This is the visible top surface of a household robot cleaner. It covers the deck and the flange of a sensor turret. Measure from the deck's centre and its upper face.

- The rear half lies in a round recess 328.4 mm across and 2 mm deep. In front, a moving bumper comes to within 163.3 mm of the centre.
- The turret's ring, 80 mm in diameter, passes through 18 mm ahead of the centre. It has a 1 mm root radius at deck level.
- An oval key bezel, 21 mm across the robot and 45 mm fore and aft, passes through 110 mm ahead of the centre and rises 2.8 mm. A gate remnant stands up to 0.7 mm out of its side, in the lowest 0.9 mm.
- The deck supports the panel from below, and the panel is glued to it. A recess in the deck, 6 mm across and 0.7 mm deep, 46 mm behind the centre, takes the stub of the panel's own sprue.
- It is wiped with household cleaners and sometimes knocked.
- 60,000 are needed a year.

The panel is a 326 mm disc. That leaves 1.2 mm all round in the recess and 0.3 mm to the bumper at full stroke. It is injection moulded in polycarbonate, which takes knocks and moulds with a glossy face. At 2.5 mm thick it stands 0.5 mm above the recess rim and stays below the key bezel.

The turret opening is 80.6 mm. A 0.8 mm bevel on its underside clears the ring's root radius, so the panel lies flat on the deck. The key opening leaves 0.15 mm a side round the bezel. Underneath it widens to 0.7 mm a side over a height of 1.2 mm, which takes the gate remnant out of sight. The outer edge has 3° of draft and a 0.6 mm chamfer on top.

The model, in FreeCAD:

```python
"""Top panel. The deck's upper face lies at z = 78, with its centre on the z axis; -y is ahead."""

import math
import FreeCAD as App
import Part
from FreeCAD import Vector

DRAFT = 0.6
VESTIGE = 0.7  # the room left for what stands proud of a gate
DECK_TOP = 78
TOP = 80.5
PANEL_R = 163
LIDAR_AT = (0, -18)
TURRET_BASE_R = 40
KEYS_AT = (0, -110)
KEYS_SIZE = (21, 45)


def oval(w, h, at, start, end, draft=DRAFT):
    """An upright oval, longer in y, from start to end, narrowing by the draft."""
    x, y = at
    r, dy = w / 2, (h - w) / 2
    r_end = r - (end - start) * math.tan(math.radians(draft))

    def section(left, left_end, at_y):
        points = [
            Vector(x - left, at_y, start),
            Vector(x + r, at_y, start),
            Vector(x + r_end, at_y, end),
            Vector(x - left_end, at_y, end),
        ]
        return Part.Face(Part.makePolygon(points + points[:1]))

    middle = section(r, r_end, y - dy).extrude(Vector(0, 2 * dy, 0))
    back = section(0, 0, y + dy).revolve(Vector(x, y + dy, 0), Vector(0, 0, 1), 180)
    front = back.rotated(Vector(x, y, 0), Vector(0, 0, 1), 180)
    return middle.multiFuse([back, front]).removeSplitter()


def lead_in(d, mouth, at, size=0.4):
    """A chamfer at the mouth of an upright hole that runs up from it."""
    return Part.makeCone(d / 2 + size, d / 2 - size, 2 * size, Vector(*at, mouth))


height = TOP - DECK_TOP
panel = Part.makeCone(PANEL_R, PANEL_R - height * math.tan(math.radians(3)), height, Vector(0, 0, DECK_TOP))
panel = panel.makeChamfer(0.6, [e for e in panel.Edges if e.CenterOfMass.z > TOP - 0.01])

panel = panel.cut(Part.makeCylinder(TURRET_BASE_R + 0.3, height, Vector(*LIDAR_AT, DECK_TOP)))
panel = panel.cut(lead_in(2 * TURRET_BASE_R + 0.6, DECK_TOP, LIDAR_AT, 0.8))  # clears the fillet at the turret's flange
panel = panel.cut(oval(KEYS_SIZE[0] + 0.3, KEYS_SIZE[1] + 0.3, KEYS_AT, DECK_TOP, TOP, 0))
panel = panel.cut(oval(KEYS_SIZE[0] + 2 * VESTIGE, KEYS_SIZE[1] + 2 * VESTIGE, KEYS_AT, DECK_TOP, DECK_TOP + 1.2))  # clears the bezel's gate

result = panel.removeSplitter()
Part.show(result)
```
